- An airship lands on one leg under its gondola. Two of these members, one to each side, carry the landing load from the leg's column up to the roof edge, where the gondola hangs.
- Datum: centre of the column's level top plate, 100 x 100 mm. Both members stand on it, each on its own half.
- Upper end: flat underside of a 40 mm wide roof beam, 1,537 mm up. The beam ends about 778 mm out, and the load should enter close to that end.
- The beam's centreline lies 30 mm aft of the column's.
- Load: 20 kN at the leg, shared by the two.
- Needed: 4 a year.

A long member in compression fails by buckling first, so the section matters more than the steel's strength. I use 40 x 40 x 2 mm box tube in S355, sawn and welded in.

It runs from 24 mm out at the foot to 745 mm at the roof: 1,698 mm long, leaning 25°. Half of 20 kN becomes 11 kN along the tube. That is 38 MPa, and the tube buckles at about 50 kN with pinned ends.

Both ends are cut level, to sit flat on plate and beam. The slanted cut is 44 mm long, so with its middle 24 mm out each foot stays on its half, with 4 mm between the two. The upper end stops about 11 mm short of the beam's end, which leaves room for the weld.

The part in FreeCAD (millimetres):

```python
"""Leg stay, built along its own axis: the origin is the middle of its foot, 24 mm out and 30 mm aft of the plate's centre, and z runs up the tube.
The heights below count from the ground; the plate's top is at 2008."""

import math
import FreeCAD as App
import Part
from FreeCAD import Vector

KEEL_Z, SKIN, LAP = 1030, 0.8, 20
BOTTOM_W, BILGE_R, FLARE, FLANK, TUMBLE, SIDE = 500, 480, 7, 560, 9, 1455  # half section: flat, bilge, flank, knuckle, side
TUBE = {"w": 40, "h": 40, "wall": 2, "r": 4}
LEG_TOP_Z = 2000


def sin(degrees):
    return math.sin(math.radians(degrees))


def cos(degrees):
    return math.cos(math.radians(degrees))


def arc(radius, turn):
    """A step of a run: an arc that turns left (+) or right (-)."""
    return radius * math.radians(abs(turn)), turn


def ahead(spot, length, turn=0, left=0):
    """A spot is (u, v, heading). This is the spot one step further on, and so far to its left."""
    u, v, heading = spot
    chord = 2 * length / math.radians(turn) * sin(turn / 2) if turn else length
    end = heading + turn
    return u + chord * cos(heading + turn / 2) - left * sin(end), v + chord * sin(heading + turn / 2) + left * cos(end), end


def spots(start, steps):
    """A run is a first spot and steps of (length, turn): straights and arcs, each tangent to the last."""
    found = [start]
    for step in steps:
        found.append(ahead(found[-1], *step))
    return found


def rounded_bar(w, h, r, z, length):
    """A solid bar along z, centred on the axis, its long edges rounded."""
    box = Part.makeBox(w, h, length, Vector(-w / 2, -h / 2, z))
    return box.makeFillet(r, [e for e in box.Edges if e.Length > max(w, h) + 1])


SECTION = ((0, KEEL_Z, 0), [(BOTTOM_W, 0), arc(BILGE_R, 90 - FLARE), (FLANK, 0), arc(BILGE_R, FLARE + TUMBLE), (LAP, 0)])
WAIST = spots(*SECTION)[-1]
TUBE_W = TUBE["w"]
INSIDE = SKIN + TUBE_W
EAVE_UP = SIDE - 6 - TUBE_W / 2  # up the gondola's side, to the middle of the tube along the roof edge
ROOF_Z = ahead(WAIST, EAVE_UP + TUBE_W / 2, 0, INSIDE)[1]
COLUMN_CAP_T = 8
STAY_X = 745
LEG_STAY = Vector(STAY_X, 0, ROOF_Z - TUBE_W) - Vector(24, 0, LEG_TOP_Z + COLUMN_CAP_T)  # it takes the landing load up to the roof edge

length = LEG_STAY.Length
slope = LEG_STAY.x / LEG_STAY.z  # rise of both mitred ends along x

w, h, wall, r = TUBE["w"], TUBE["h"], TUBE["wall"], TUBE["r"]
bar = rounded_bar(w, h, r, -200, length + 400)
bar = bar.cut(rounded_bar(w - 2 * wall, h - 2 * wall, r - wall, -200, length + 400))

# the space between the two mitred ends
between = Part.Face(Part.makePolygon([
    Vector(-w, -h, -w * slope),
    Vector(w, -h, w * slope),
    Vector(w, -h, length + w * slope),
    Vector(-w, -h, length - w * slope),
    Vector(-w, -h, -w * slope),
])).extrude(Vector(0, 2 * h, 0))

result = bar.common(between)
Part.show(result)
```
